A small quadcopter's four arms are clamped between a bottom plate and this upper plate, which also carries the circuit boards. Origin at the body's centre, y toward the tail, millimetres.

- Arms: 5 thick, under the plate, leaving at 35° to the x axis.
- M3 screws from below at (±27, ±28), (±15.4, -28) and, for the boards, (±15.25, ±15.25). They need a thread at this plate, so that they tighten from below with nothing held above.
- M3 screws that pass through into posts standing on top: (±15.4, -44.5) and (±15.4, 28).
- The boards' underside needs moving air.
- Worst load: a landing pushes one arm up with 40 N, 161 from its outer screw.
- Low mass; bare solder joints lie close above.
- 400 a year.

The plate has to spread an arm's leverage between its screws, insulate, and stay light. I rout it from 2.5 mm phenolic laminate, which needs no tool of its own at 400 a year.

Ten 4.2 mm holes take press-in nuts from above, so the screws tighten from below with nothing to hold. The four post holes are 3.2 mm clearance.

The outline is 65 mm wide at the arms, which puts the outer screws 5.5 mm from the edge, and narrows to 55 mm between them, where no arm bears. It runs forward to y -49.5 to seat the front posts. Three 18 mm wide windows let air reach the boards and still leave about 4 mm beside the nut holes; a fourth, further forward, saves mass.

The landing is the weak point. I estimate 60 MPa, against about 100 MPa for a passing load and 50 MPa for a lasting one, so it must be tested.

The part in FreeCAD (millimetres):

```python
"""Clamp plate."""

import math

import FreeCAD as App
import Part
from FreeCAD import Vector

CLAMP_T = 2.5
FRONT_POST = (15.4, -44.5)
REAR_POST = (15.4, 28)  # shares its screw with the rear arm
ARM_SCREW = (27, 28)
STACK = 30.5  # standard M3 pattern of flight stacks
M3_CLEAR = 3.2
PRESS_NUT_HOLE = 4.2
CLAMP_EDGE = [(20.5, -49.5, 4.5), (32.5, -34, 6), (32.5, -20, 6), (27.5, -8, 10), (27.5, 8, 10), (32.5, 20, 6), (32.5, 33.5, 5)]
WINDOW_R = 4
AIR_WINDOWS = [(-22, 18, 16), (0, 18, 13), (22, 18, 14)]  # (y, width, length) under the stack
DECK_WINDOW = (-40, 18, 9)


def both(*places):
    """Each place and its twin on the other side of the body."""
    return [(side * x, y) for x, y in places for side in (1, -1)]


def four(*places):
    return [(x, side * y) for x, y in both(*places) for side in (1, -1)]


def whole(half):
    return half + [(-x, y, r) for x, y, r in reversed(half)]


def rounded(corners):
    """A face from corners (x, y, radius)."""
    points = [Vector(x, y, 0) for x, y, r in corners]
    arcs = []
    for i, (x, y, r) in enumerate(corners):
        corner = points[i]
        back = (points[i - 1] - corner).normalize()
        ahead = (points[(i + 1) % len(points)] - corner).normalize()
        half_angle = back.getAngle(ahead) / 2
        setback = r / math.tan(half_angle)
        middle = (back + ahead).normalize() * (r / math.sin(half_angle) - r)
        arcs.append((corner + back * setback, corner + middle, corner + ahead * setback))
    edges = []
    for i, (start, middle, end) in enumerate(arcs):
        edges.append(Part.LineSegment(arcs[i - 1][2], start).toShape())
        edges.append(Part.Arc(start, middle, end).toShape())
    return Part.Face(Part.Wire(edges))


STACK_HOLES = four((STACK / 2, STACK / 2))
PRESS_NUTS = STACK_HOLES + four(ARM_SCREW) + both((REAR_POST[0], -REAR_POST[1]))


def windows(row):
    faces = []
    for y, width, length in row:
        x, low, high = width / 2, y - length / 2, y + length / 2
        faces.append(rounded([(-x, low, WINDOW_R), (x, low, WINDOW_R), (x, high, WINDOW_R), (-x, high, WINDOW_R)]))
    return faces


def holes(places, diameter):
    return [Part.makeCylinder(diameter / 2, CLAMP_T + 2, Vector(x, y, -1)) for x, y in places]


plate = rounded(whole(CLAMP_EDGE)).extrude(Vector(0, 0, CLAMP_T))
cutters = [face.extrude(Vector(0, 0, CLAMP_T)) for face in windows([DECK_WINDOW, *AIR_WINDOWS])]
cutters += holes(PRESS_NUTS, PRESS_NUT_HOLE)
cutters += holes(both(FRONT_POST, REAR_POST), M3_CLEAR)

result = plate.cut(cutters)
Part.show(result)
```
